This is the body of a hand-held vocal microphone. Measure from the tail end, along the axis.

- Tail: a three-pin XLR insert, 16 mm across, from 16 to 26 mm, held by an M2 screw at 21 mm. The cable plug enters in front of it; its latch is at 7 mm, with a 1.5 mm key on the same side.
- Switch, same side, centred at 90 mm: body 14 x 7 x 7 mm, 0.6 mm frame with two M2 x 6 screws 26 mm apart, and a 34 x 10 x 1.4 mm cover that should lie flush.
- Front: a rubber mount's plug, for a 24 mm seat ending at 117 mm, and the grille's M28 x 1 male thread, reaching 7 mm in, whose 32 mm flange seats at 129 mm.
- A springy clip holds it from 4 to 57 mm, on a taper from 23.2 to 26.1 mm.

It must screen the wiring and stand knocks. 30,000 a year.

Screening asks for metal, and so does the earth contact through the connector's screw. The shape is hollow from both ends with windows in one side, which suits die-cast zinc with a core from each end.

The outside tapers from 23 mm at the tail as the clip requires, then flares to 32 mm to meet the grille's flange. The wall is 2.3 mm at the waist and about 4 mm round the connector.

The switch sits in a recess whose floor is 12 mm from the axis. Frame and cover together are 2 mm thick and so end about level with the handle's surface along the middle. The cover is flat and the handle round, so its long edges stand about 1 mm proud: not quite the flush fit asked for. Under that floor I leave a flat land, which gives the two M2 screws about 3.5 mm of thread.

The latch's window and a keyway are cast. The 16 mm connector bore is finished by drilling, and the M28 thread is cut 9 mm deep, so the ring seats on its flange before the thread runs out.

CAD program (FreeCAD, mm):

```python
"""Mic handle."""

import math
import FreeCAD as App
import Part
from FreeCAD import Vector

SEAT_DRAFT = 0.6
M2 = 2
TAIL_R = 11.5
WAIST_X = 85
WAIST_R = 13.8
HANDLE_L = 129
MOUTH_R = 16
XLR_BORE = 16
XLR_L = 26
INSERT_L = 10
LATCH_X, LATCH_L, LATCH_W, KEY_W, KEY_H = 7, 4, 4.4, 1.5, 0.7
GRILLE_THREAD, GRILLE_PITCH, GRILLE_IN, MOUNT_X, MOUNT_SEAT_R = 28, 1, 7, 117, 12  # M28 x 1
SWITCH_X = 90
SWITCH_Z = 12
SWITCH_SCREWS = 26
SWITCH_L = 14
SWITCH_W = 7
PLATE_L = 34
PLATE_W = 10


def tan(angle):
    return math.tan(math.radians(angle))


def revolved(*corners):
    """A round body about x from its corners (x, r)."""
    points = [Vector(x, r, 0) for x, r in corners]
    profile = Part.Face(Part.makePolygon(points + points[:1]))
    return profile.revolve(Vector(0, 0, 0), Vector(1, 0, 0), 360)


def round_edges(shape, radius):
    """The circular edges of that radius."""
    return [
        e for e in shape.Edges
        if isinstance(e.Curve, Part.Circle) and abs(e.Curve.Radius - radius) < 0.01
    ]


def rounded_rect(width, height, radius, z):
    x, y = width / 2 - radius, height / 2 - radius
    centers = [(x, y), (-x, y), (-x, -y), (x, -y)]
    arcs = [
        Part.makeCircle(radius, Vector(cx, cy, z), Vector(0, 0, 1), 90 * i, 90 * i + 90)
        for i, (cx, cy) in enumerate(centers)
    ]
    edges = []
    for arc, following in zip(arcs, arcs[1:] + arcs[:1]):
        start = arc.valueAt(arc.LastParameter)
        end = following.valueAt(following.FirstParameter)
        edges += [arc, Part.LineSegment(start, end).toShape()]
    return Part.Wire(edges)


def pad(plane, width, height, length, radius, draft):
    """A drafted block with round corners that stands on the plane."""
    inset = length * tan(draft)
    base = rounded_rect(width, height, radius, 0)
    top = rounded_rect(width - 2 * inset, height - 2 * inset, radius - inset, length)
    block = Part.makeLoft([base, top], True, True)
    block.Placement = plane
    return block


def drilled(d, depth):
    """A drilled hole with its point, along +x from the tail."""
    r = d / 2
    return revolved((0, 0), (0, r), (depth, r), (depth + r / tan(59), 0))


def facing(origin, way):
    """The plane at origin that looks along an axis; its x is the piece's x, or else y."""
    normal = Vector(*way)
    x_dir = Vector(0, 1, 0) if way[0] else Vector(1, 0, 0)
    return App.Placement(Vector(*origin), App.Rotation(x_dir, normal.cross(x_dir), normal, "ZXY"))


def handle_r(x):
    return TAIL_R + (WAIST_R - TAIL_R) * x / WAIST_X


INSERT_SCREW_X, INSERT_SCREW_Z = XLR_L - INSERT_L / 2, 10
M2_HOLES = [SWITCH_X - SWITCH_SCREWS / 2, SWITCH_X + SWITCH_SCREWS / 2]


def handle_room():
    core = (GRILLE_THREAD - GRILLE_PITCH) / 2
    shoulder_r = 9.7
    room = revolved(
        (XLR_L - 1, 0),
        (XLR_L - 1, 6.4),
        (XLR_L + 3, 6.5),
        (XLR_L + 3, shoulder_r),
        (WAIST_X, handle_r(WAIST_X) - 2.3),
        (MOUNT_X, MOUNT_SEAT_R),
        (MOUNT_X, core - 0.06),
        (HANDLE_L, core + 0.06),
        (HANDLE_L, 0),
    )
    room = room.makeFillet(1, round_edges(room, shoulder_r))
    # a flat under the switch
    corners = [(XLR_L, 7.7), (SWITCH_X + 18, 8.6), (SWITCH_X + 19, MOUTH_R), (XLR_L, MOUTH_R)]
    points = [Vector(x, -MOUTH_R, z) for x, z in corners]
    flat = Part.Face(Part.makePolygon(points + points[:1])).extrude(Vector(0, 2 * MOUTH_R, 0))
    return room.cut(flat)


def keyway():
    """Takes the key of the XLR plug.."""
    return pad(facing((0, 0, XLR_BORE / 2 - 0.5), (1, 0, 0)), KEY_W + 0.8, 2 * (KEY_H + 0.9), XLR_L - INSERT_L, 0.3, SEAT_DRAFT)


def handle_casting():
    """Along +x from the tail, with the switch toward +z."""
    screw_seat = Part.makeCone(
        4.6 / 2, 4.6 / 2 + 4 * tan(3), 4, Vector(INSERT_SCREW_X, 0, INSERT_SCREW_Z)
    )
    tail = Vector(0, TAIL_R, 0)
    waist = Vector(WAIST_X, WAIST_R, 0)
    mouth = Vector(HANDLE_L, MOUTH_R, 0)
    # the flare leaves the waist tangent to the grip
    slope = math.atan2(WAIST_R - TAIL_R, WAIST_X)
    chord = mouth - waist
    half_turn = (math.atan2(chord.y, chord.x) - slope) / 2
    reach = chord.Length / 2 / math.cos(half_turn)
    middle = waist + Vector(
        reach * math.cos(slope + half_turn), reach * math.sin(slope + half_turn), 0
    )
    profile = Part.Wire([
        Part.LineSegment(tail, waist).toShape(),
        Part.Arc(waist, middle, mouth).toShape(),
        Part.LineSegment(mouth, Vector(HANDLE_L, 0, 0)).toShape(),
        Part.LineSegment(Vector(HANDLE_L, 0, 0), Vector(0, 0, 0)).toShape(),
        Part.LineSegment(Vector(0, 0, 0), tail).toShape(),
    ])
    body = Part.Face(profile).revolve(Vector(0, 0, 0), Vector(1, 0, 0), 360)
    return (
        body.makeFillet(1, round_edges(body, TAIL_R))
        .cut(handle_room())
        .cut(keyway())
        .cut(pad(facing((SWITCH_X, 0, SWITCH_Z), (0, 0, 1)), PLATE_L + 0.4, PLATE_W + 0.4, 6, 2.2, -2))
        .cut(pad(facing((SWITCH_X, 0, SWITCH_Z), (0, 0, -1)), SWITCH_L + 1, SWITCH_W + 1, 6, 0.6, 2))
        .cut(pad(facing((LATCH_X, 0, 6), (0, 0, 1)), LATCH_L, LATCH_W, 8, 0.5, -2))
        .cut(screw_seat)
    )


grille_seat = Part.makeCylinder(
    GRILLE_THREAD / 2, GRILLE_IN + 2, Vector(HANDLE_L - GRILLE_IN - 2, 0, 0), Vector(1, 0, 0)
)
switch_holes = [Part.makeCylinder(M2 / 2, MOUTH_R, Vector(x, 0, 0)) for x in M2_HOLES]
insert_hole = Part.makeCylinder(1.2, MOUTH_R, Vector(INSERT_SCREW_X, 0, 0))

result = (
    handle_casting()
    .cut(drilled(XLR_BORE, XLR_L))
    .cut(grille_seat)
    .cut(switch_holes)
    .cut(insert_hole)
    .removeSplitter()
)
Part.show(result)
```
